Two clamp rings hold a small jet engine on a pair of steel rails. Each ring is made of two of these parts, one over the engine and one under it.

- The engine's casing is a smooth cylinder of 190 mm, and gets hot.
- The rails run along both sides. Their flat tops lie 1.6 mm below the engine's axis, from 101 to 125 mm out from it, with clearance holes for M6 at 112 mm.
- At each side one M6 bolt goes down through the upper part, a washer 1.6 mm thick, the lower part and the rail.
- A belt on the casing, 2 mm proud and 84.4 mm long, fills the room between the two rings, whose middles are 110 mm apart. It pushes 500 N of thrust against the edge of the front ring.
- The engine weighs about 6 kg, and a landing multiplies that by 4.6.
- 24 pieces a year.

Heat rules out plastics and rubber, so the band is bare stainless steel, 25 mm wide and 0.8 mm thick. It is cut flat by laser with its holes, its ears are bent, and then its middle is rolled.

The upper and lower pieces are the same. Each ear lies 0.8 mm off the engine's axis, so two ears close on the 1.6 mm washer, and the lower one rests on the rail. The bore is 189.8 mm on a casing of 190, so the band is tight when the ears have closed, and the pull doesn't depend on the fitter's hand.

Before each ear the band leaves the casing in a straight run of 6 mm and turns outward on an inner radius of 2 mm. The bend ends about 98 mm from the axis, just inside the rail's edge at 101, so the ear lies flat. It ends at 122, still on the flat.

Thrust reaches the front ring edge-on, where the strip is 25 mm deep. Each of its four ears then carries about 125 N.

The part in OpenSCAD (millimetres):

```openscad
// Engine band.

$fn = 96;

CLEAR_6 = 6.6;  // M6 clearance hole, ISO 273
ENGINE_D = 190;
BAND_W = 25;
BAND_T = 0.8;
BAND_GAP = 1.6;
BAND_R = 2;
BAND_LEG = 6;
BAND_BOLT_X = 112;
BAND_END = 122;
BAND_BORE = ENGINE_D - 0.2;  // the bands are drawn tight round the casing, until their ears close on a washer

radius = BAND_BORE / 2;
low = BAND_GAP / 2;
knee_r = radius + BAND_T + BAND_R;

// The angle at which the band leaves the casing, with its ear BAND_GAP / 2 above the middle
BAND_TURN = atan2(BAND_LEG, knee_r)
    + asin((low + BAND_T + BAND_R) / norm([knee_r, BAND_LEG]));

function polar(radius, degrees) = radius * [cos(degrees), sin(degrees)];

function arc(centre, r, start, end, steps) =
    [for (i = [0:steps]) centre + polar(r, start + (end - start) * i / steps)];

// The centre of the bend at the band's ear
knee = polar(knee_r, BAND_TURN) + polar(BAND_LEG, BAND_TURN - 90);

// One face of the band, from the crown to the end of the right ear
function half_face(r, z) = concat(
    arc([0, 0], r, 90, BAND_TURN, 120),
    arc(knee, knee[1] - z, 180 + BAND_TURN, 270, 24),
    [[BAND_END, z]]
);

// The same face from the left ear to the right one
function face(half) = concat(
    [for (i = [len(half) - 1:-1:1]) [-half[i][0], half[i][1]]],
    half
);

function reversed(points) = [for (i = [len(points) - 1:-1:0]) points[i]];

module barrel(diameter, z0, z1) {
    translate([0, 0, z0])
        cylinder(d = diameter, h = z1 - z0);
}

difference() {
    rotate([90, 0, 0])
        linear_extrude(BAND_W, center = true)
            polygon(concat(
                face(half_face(radius, low)),
                reversed(face(half_face(radius + BAND_T, low + BAND_T)))
            ));

    for (x = [BAND_BOLT_X, -BAND_BOLT_X])
        translate([x, 0, 0])
            barrel(CLEAR_6, 0, 5);
}
```
